Coins of 16 to 30 mm fall from a toy bank's bowl. This part sends them all into the drawer and keeps them out of the drive behind. Datum: box middle at table height, x forward, z up.

- Drawer tray: x -0.5 to 74, 52.4 wide, 2 mm walls, top at z 36, but from x 70.4 forward it rises to z 54.7 and closes the front. Keep it from lifting 1 mm.
- Shell: 74 wide inside, ceiling at z 64.
- Base: screw seats at (40, ±31.5), z 34.5; columns 8.3 across at (68, ±33); a bulkhead at x -3.5 to -1.3 that rises to your part.
- Coin switch at (51, 0): a 2 mm plunger, its 4 mm collar stopped at z 55.3. Under it a board 8 x 1.6, y -34.5 to 11, top at z 46.9, screws at y -19 and 7.5. Two 1.1 mm wires leave on the -y side.
- A 2.8 mm arm at y 30.3 comes in from above, swings through the rear down to z 47.3, and needs side guidance.
- The seat of the bowl's spring comes down to z 51.8 over x 45 to 52, y 24 to 32.7.

50,000 a year, for children's use.

The part is a funnel, a lid and a switch housing at once, so I mould it in ABS and shape it to open without slides.

The flanks slope 35 degrees and are about 1.65 mm thick. Their lower edges lie over the tray's walls at z 36.3, so the drawer can lift only 0.3 mm. A foot covers the bulkhead, and a back wall rises to z 63.7, just under the ceiling.

The arm's slot is open at the top for assembly. It is 3.1 mm wide at its foot, z 46, which guides the arm and stays 1.3 mm below it.

The board hangs under a ridge 11.2 mm wide with sides of about 60 degrees, so coins don't settle on it. The ridge is arched to z 45.1 between the flanks, and coins can spread beneath it. A chimney with a 2.2 mm bore guides the plunger, and its lower shoulder stops the collar. A fork under the flank on the -y side grips the two wires.

CAD program (CadQuery, mm):

```python
"""Coin hopper."""

import math
import cadquery as cq

BOX_W = 80
BOX_H = 66
BOX_WALL = 2.4
DECK_T = 2
BOX_DRAFT = 0.55
DECK_UNDER = BOX_H - DECK_T
WELL_PLACES = [(x, y) for x in (-68, 68) for y in (-33, 33)]
DRAWER_BACK = -0.5
DRAWER_FRONT = 74
DRAWER_W = 52.4
TRAY_TOP = 36
TRAY_WALL = 2
HOPPER_Z, HOPPER_REAR, HOPPER_FRONT, HOPPER_WALL = TRAY_TOP + 0.3, DRAWER_BACK - 2.8, DRAWER_FRONT - 4.1, 1.8
HOPPER_MOUTH, HOPPER_LAND, HOPPER_SLOPE = DRAWER_W / 2 - TRAY_WALL, DRAWER_W / 2 - 0.4, 35
HOPPER_PLACES, HOPPER_SEAT, ARM_SLOT_Z = [(40, -31.5), (40, 31.5)], 34.5, 46
RIDGE_UNDER, RIDGE_TOP, RIDGE_W, RIDGE_RIB_TOP = 45.1, 55.5, 11.2, 50.8
PILOT = 1.6
BOSS_D = 4.4
PIN_RUN = 2.15
ARM_Y = 30.3
ARM_T = 2.8
PLUNGER_X = 51
COLLAR_D = 4
COLLAR_TOP = 55.3
CHIMNEY_TOP = 58.6
COIN_BOARD_TOP, COIN_BOARD_W, COIN_BOARD_ENDS, COIN_BOARD_SCREW_YS = 46.9, 8, (-34.5, 11), (-19, 7.5)
WIRE_D = 1.1
HOPPER_FORK = (22, -32, 38.5)


def toward(point, distance, degrees):
    return point[0] + distance * math.cos(math.radians(degrees)), point[1] + distance * math.sin(math.radians(degrees))


def symmetric(side):
    """The points of one side, then those of its mirror image in reverse."""
    return [*side, *((-u, v) for u, v in side[::-1])]


def level(x, y, z):
    return cq.Workplane("XY", origin=(x, y, z))


def hanging(x, y, z):
    """A workplane that faces down."""
    return cq.Workplane(cq.Plane((x, y, z), (1, 0, 0), (0, 0, -1)))


def under_hopper():
    """All that lies below the hopper's flanks and its foot."""
    land = (HOPPER_LAND, HOPPER_Z)
    top = toward(land, 40, HOPPER_SLOPE)
    return cq.Workplane("YZ", origin=(-30, 0, 0)).polyline(symmetric([(top[0], -20), top, land])).close().extrude(130)


def gable(half, eaves, crest, top, near, far):
    """A roof along y over the coin switch."""
    side = [(half + 0.2, 30), (half, eaves), (crest, top)]
    roof = cq.Workplane("XZ", origin=(PLUNGER_X, 0, 0)).polyline(symmetric(side)).close().extrude(50, both=True)
    ends = level(50, (near + far) / 2, 30).rect(100, far - near + 0.32).extrude(30, taper=0.55)
    return roof.intersect(ends)


def ridge_room(grow=0):
    near, far = COIN_BOARD_ENDS
    return gable(COIN_BOARD_W / 2 + 0.12 + grow, COIN_BOARD_TOP, 0.5 + grow, RIDGE_TOP - 2.2 + grow, near - 0.15 - grow, far + 0.15 + grow)


wall = DRAWER_BACK + TRAY_WALL

# Flanks, foot, and the back wall with a slot that guides the bowl's arm
lip = (HOPPER_MOUTH, HOPPER_Z + 0.9)
flank = [(HOPPER_MOUTH, HOPPER_Z), (BOX_W / 2, HOPPER_Z), toward(lip, 20, HOPPER_SLOPE), lip]
flanks = (
    cq.Workplane("YZ", origin=(HOPPER_REAR, 0, 0))
    .polyline(flank)
    .close()
    .extrude(HOPPER_FRONT - HOPPER_REAR)
    .mirror("XZ", union=True)
)
foot = level((HOPPER_REAR + wall - 0.5) / 2, 0, HOPPER_Z).rect(wall - 0.5 - HOPPER_REAR, 2 * HOPPER_LAND).extrude(HOPPER_WALL)
back = level(wall - HOPPER_WALL / 2, 0, HOPPER_Z).rect(HOPPER_WALL, BOX_W).extrude(DECK_UNDER - 0.3 - HOPPER_Z, taper=0.55)
jamb = [(ARM_T / 2 + 0.15, ARM_SLOT_Z), (ARM_T / 2 + 0.32, DECK_UNDER - 1.8), (ARM_T / 2 + 1.3, DECK_UNDER)]
arm_slot = cq.Workplane("YZ", origin=(wall - 3, ARM_Y, 0)).polyline(symmetric(jamb)).close().extrude(4)
hopper = flanks.union(foot).union(back).cut(arm_slot)

# Ridge over the coin switch; beyond it a low rib passes under the bowl's spring
outside = gable(RIDGE_W / 2, COIN_BOARD_TOP + 0.4, 0.9, RIDGE_TOP, -45, COIN_BOARD_ENDS[1] + 1.6)
rib = level(PLUNGER_X, BOX_W / 4, HOPPER_Z).rect(2.5, BOX_W / 2).extrude(RIDGE_RIB_TOP - HOPPER_Z, taper=0.55)
# The coins' way under the ridge
ridge_arch = level(PLUNGER_X, 0, 30).rect(RIDGE_W + 4, 2 * HOPPER_MOUTH + 0.2).extrude(RIDGE_UNDER - 30, taper=5)
chimney = (
    cq.Workplane("XZ", origin=(PLUNGER_X, 0, 0))
    .polyline([(0, COIN_BOARD_TOP + 1), (3.75, COIN_BOARD_TOP + 1), (3.6, COLLAR_TOP + 0.9), (2.3, COLLAR_TOP + 2), (2.2, CHIMNEY_TOP), (0, CHIMNEY_TOP)])
    .close()
    .revolve(360, (0, 0, 0), (0, 1, 0))
)
inside_shell = level(40, 0, 0).rect(100, BOX_W - 2 * (BOX_WALL + 0.3)).extrude(DECK_UNDER, taper=BOX_DRAFT)
hopper = (
    hopper.union(outside.union(rib).cut(ridge_arch))
    .union(chimney)
    .intersect(inside_shell)
    .cut(under_hopper())
    .cut(ridge_room())
)

collar = hanging(PLUNGER_X, 0, RIDGE_TOP).slot2D(2 + 7.4, 7.4).extrude(RIDGE_TOP - COIN_BOARD_TOP, taper=0.55)
collar_bore = level(PLUNGER_X, 0, COIN_BOARD_TOP).circle((COLLAR_D + 0.5) / 2).extrude(COLLAR_TOP - COIN_BOARD_TOP, taper=0.55)
pin_bore = level(PLUNGER_X, 0, COLLAR_TOP).circle((PIN_RUN + 0.07) / 2).extrude(CHIMNEY_TOP - COLLAR_TOP, taper=0.55)
lead_in = level(PLUNGER_X, 0, COLLAR_TOP).circle((PIN_RUN + 0.57) / 2).extrude(0.3, taper=45)
hopper = hopper.union(collar.intersect(ridge_room(0.5))).cut(collar_bore).cut(pin_bore).cut(lead_in)

for y in COIN_BOARD_SCREW_YS:
    boss = hanging(PLUNGER_X, y, RIDGE_TOP).circle((BOSS_D + 0.15) / 2).extrude(RIDGE_TOP - COIN_BOARD_TOP, taper=0.55)
    pilot = level(PLUNGER_X, y, COIN_BOARD_TOP).circle(PILOT / 2).extrude(5)
    hopper = hopper.union(boss.intersect(ridge_room(0.5))).cut(pilot)

# Under the flanks: bosses for the base's screws, and a fork for the wires
below = under_hopper().translate((0, 0, 0.5))
for x, y in HOPPER_PLACES:
    boss = hanging(x, y, HOPPER_SEAT + 10).circle((BOSS_D + 0.2) / 2).extrude(10, taper=0.57)
    pilot = level(x, y, HOPPER_SEAT).circle(PILOT / 2).extrude(5.1)
    hopper = hopper.union(boss.intersect(below)).cut(pilot)

half = WIRE_D / 2 - 0.02
x, y, z = HOPPER_FORK
wire_slot = (
    cq.Workplane("YZ", origin=HOPPER_FORK)
    .polyline(symmetric([(half, 0), (half + 0.03, -3.2), (half + 0.5, -4)]))
    .close()
    .extrude(2, both=True)
)
wire_fork = hanging(x, y, z + 5).rect(1.6, 4.6).extrude(9, taper=0.55).cut(wire_slot)
hopper = hopper.union(wire_fork.intersect(below))

# room for the base's front wells
x, y = WELL_PLACES[-1]
well = level(0, 0, HOPPER_Z).moveTo(x - 4.3, y - 4.2).box(13.3, y + 4.2, DECK_UNDER - HOPPER_Z, centered=False)
hopper = hopper.cut(well).cut(well.mirror("XZ"))

result = hopper
```
